Design the support on which a standing lead screw rests inside a column. The origin is on the screw's axis, where its 9 mm washer bears; x points right, y back, z up. The screw pushes or pulls with up to 170 N. A shoe clamped on its foot has a 5.8 mm boss that passes up through the support and must be free to shift 0.5 each way. The shoe's fork needs a fixed 3 x 12 pin at x 18, y 0, reaching 6 out below, against 0.12 N m.

The column's wall is at x 24, with a seat from y -11.5 to 14.5 and M3 holes at y -7 and 9, z 43.5. A 28 mm square stepper comes down round the axis to z 3, onto a glued rubber foot, 10 across, at (10, -4). Loose wires hang left of x 12.5 and behind y 7. A slide passes left of x -6, and its arm, which leads the wires, reaches on to x 5 behind y 6.3. On the wall a guide strip starts at z 53. 2,000 a year.

The load stands 24 from the wall that must carry it, so the part is an L: a foot under the screw and an upright against the wall. A slice of 6061 angle bar, 24 wide and 8 thick, already has that form. The mill only trims, notches and drills it.

The upright starts at x 16, 2 clear of the stepper. Its two M3 threads sit near the top. Under a downward push the heel bears on the wall, and the screws share 170 x 24/51.5 = 79 N. Under an upward pull the lever to the top edge is only 8.5, and they share 480 N, still easy for M3.

The foot's rear left corner is cut away for the wires and the slide's arm. Beside that notch 16.5 mm of width remain, and 170 N x 14 mm bends them at about 14 MPa. The screw's hole is 6.8, which gives the boss its 0.5 each way. The pin is pressed 6 deep into a blind hole under the upright.

The part in OpenSCAD (millimetres):

```openscad
// Screw bracket. The lead screw stands on its foot by a greased washer, and isn't clamped to it.

$fn = 96;

COLUMN_W = 74;
COLUMN_D = 34;
COLUMN_SIDE = 6;
COLUMN_IN = COLUMN_W / 2 - COLUMN_SIDE;
SCREW_X = 7.5;
SCREW_Y = -16.5;
// the screw's bracket; its sizes count from the screw, but ANCHOR_Z, ANCHOR_SCREW_Y and ANCHOR_SCREW_Z,
// like SCREW_X and SCREW_Y, count from the machine's origin: the column's middle, its back and the table
ANCHOR_Z = 72;
ANCHOR_H = 60;
ANCHOR_T = 8;
ANCHOR_Y = [-11, 13];
ANCHOR_TOE = -5;
ANCHOR_NOTCH = [14, 5.5];
ANCHOR_NOTCH_R = 4;
ANCHOR_SCREW_D = 3;
ANCHOR_SCREW_Y = [-23.5, -7.5];
ANCHOR_SCREW_Z = 115.5;
ANCHOR_SEAT = 0.5;
ANCHOR_WALL = COLUMN_IN + ANCHOR_SEAT - SCREW_X;
SHOE_BOSS = 5.8;
SHOE_PIN_X = 18;
SHOE_PIN_D = 3;
SHOE_PIN_LENGTH = 12;
SCREW_FLOAT = 0.5;
DOWEL_PRESS = -0.01;
DOWEL_ROOM = 1;
eps = 0.01;

// A block between two values on each axis.
module slab(x, y, z) {
    translate([x[0], y[0], z[0]])
        cube([x[1] - x[0], y[1] - y[0], z[1] - z[0]]);
}

// An upright pocket or window with a cutter's corners.
module pocket(x, y, z, radius) {
    translate([x[0], y[0], z[0] - eps])
        linear_extrude(z[1] - z[0] + 2 * eps)
            offset(r = radius) offset(delta = -radius)
                square([x[1] - x[0], y[1] - y[0]]);
}

// A cylinder on the z axis.
module bore(d, z0, z1) {
    translate([0, 0, z0])
        cylinder(d = d, h = z1 - z0);
}

// Reamed hole for a press fit, from the underside of the foot.
module dowel_hole() {
    translate([SHOE_PIN_X, 0, 0])
        bore(SHOE_PIN_D + DOWEL_PRESS, -ANCHOR_T - eps, -ANCHOR_T + SHOE_PIN_LENGTH / 2 + DOWEL_ROOM);
}

// Threads for the screws, through the wall from their seats on the column's side.
module tapped_holes() {
    for (y = ANCHOR_SCREW_Y)
        translate([COLUMN_W / 2 - SCREW_X, y - SCREW_Y, ANCHOR_SCREW_Z - ANCHOR_Z])
            rotate([0, 90, 0])
                bore(ANCHOR_SCREW_D, -(COLUMN_SIDE + ANCHOR_T), 0);
}

module bracket() {
    difference() {
        union() {
            slab([ANCHOR_TOE, ANCHOR_WALL], ANCHOR_Y, [-ANCHOR_T, 0]);
            slab([ANCHOR_WALL - ANCHOR_T, ANCHOR_WALL], ANCHOR_Y, [-ANCHOR_T, ANCHOR_H - ANCHOR_T]);
        }
        pocket([-COLUMN_IN, ANCHOR_NOTCH[0]], [ANCHOR_NOTCH[1], COLUMN_D], [-ANCHOR_T, 0], ANCHOR_NOTCH_R);  // the loose wires and the slide's arm pass here
        bore(SHOE_BOSS + 2 * SCREW_FLOAT, -ANCHOR_T - eps, eps);
        dowel_hole();
        tapped_holes();
    }
}

bracket();
```
